A lathe's draw tube pulls a chuck's plunger through this nut, which is also turned to match the tube's position. Datum: the joint between the plunger and the ring screwed behind it.

- Tube: male M60 x 2, 20 mm engaged, entering from the rear. Pull and push 34.3 kN.
- Plunger, in front: bore 68.3 mm to 15.5 mm forward, with a recess 74.3 mm in diameter and 4.2 mm deep at the datum.
- Ring, behind: 12 mm thick, bore 68.3 mm with 0.5 mm chamfers.
- At full pull the spindle nose stands 15 mm behind the datum.
- 45 mm bar passes through.
- A tubular wrench reaches the nut from the front through a 56 mm hole.
- A sprung 5 mm ball in the ring, 6 mm behind the datum, must hold the setting.
- 1,200 a year.

This is a round part with one internal thread and moderate stress, so C45 turned from hollow bar is enough, without hardening.

The collar is 74 mm in diameter and 4 mm thick, so it turns freely with 0.2 mm of float. Against the ring it bears from 69.3 to 74 mm diameter, about 530 mm², so 34.3 kN presses at 65 MPa. Shear at its root is 34,300 / (π x 68 x 4) = 40 MPa.

The thread runs from 13.5 mm behind the datum to 6.5 mm in front, with a relief beyond it for the tool. That leaves 1.5 mm to the spindle nose. The wall outside the M60 thread is 4 mm.

The front end narrows to a 52 mm bore, which passes the bar and leaves an edge inside the 56 mm hole. Crossed slots there, 10 mm wide and 5 mm deep, take the wrench. Twelve dimples round the outside catch the ball, which gives setting steps of 2 / 12 = 0.17 mm.

The part in build123d (millimetres):

```python
"""Draw nut."""

from build123d import *

JAWS = 4
BETWEEN = 180 / JAWS  # degrees from a jaw to the ring's ball, where the dimples start
EDGE = 0.5
BORE = 52
DRAW_M = 60
DRAW_L = 20
RELIEF_D, RELIEF_W = 60.5, 4
NUT_D, NUT_FRONT, NUT_REAR, COLLAR_D, COLLAR_T = 68, 15, -13.5, 74, 4
WRENCH_W, WRENCH_DEEP = 10, 5
RING_T = 12
DIMPLES = 12
DIMPLE_D = 4
DIMPLE_PILOT = 2
DIMPLE_DEEP = 1.2
DETENT_Z = -RING_T / 2
DOWN = (Align.CENTER, Align.CENTER, Align.MAX)


def corners(sketch, *points):
    """The sketch's corners at these points."""
    return [sketch.vertices().sort_by_distance((*p, 0))[0] for p in points]


outside, thread, end = NUT_D / 2, DRAW_M / 2, NUT_REAR + DRAW_L
with BuildPart() as nut:
    with BuildSketch(Plane.XZ) as half:
        Polygon((thread, NUT_REAR), (outside, NUT_REAR), (outside, 0), (COLLAR_D / 2, 0), (COLLAR_D / 2, COLLAR_T),
                (outside, COLLAR_T), (outside, NUT_FRONT), (BORE / 2, NUT_FRONT), (BORE / 2, end + RELIEF_W),
                (RELIEF_D / 2, end + RELIEF_W), (RELIEF_D / 2, end), (thread, end), align=None)
        chamfer(corners(half, (thread, NUT_REAR), (outside, NUT_REAR), (outside, NUT_FRONT), (BORE / 2, NUT_FRONT),
                        (COLLAR_D / 2, COLLAR_T)), EDGE)
    revolve(axis=Axis.Z)
    with Locations((0, 0, NUT_FRONT)):  # slots for the tubular wrench
        Box(COLLAR_D, WRENCH_W, WRENCH_DEEP, align=DOWN, mode=Mode.SUBTRACT)
        Box(WRENCH_W, COLLAR_D, WRENCH_DEEP, align=DOWN, mode=Mode.SUBTRACT)
    with Locations((0, 0, DETENT_Z)), PolarLocations(outside, DIMPLES, BETWEEN), Locations(Rot(0, 90, 0)):
        CounterSinkHole(DIMPLE_PILOT / 2, DIMPLE_D / 2, DIMPLE_DEEP, 90)

result = nut.part
```
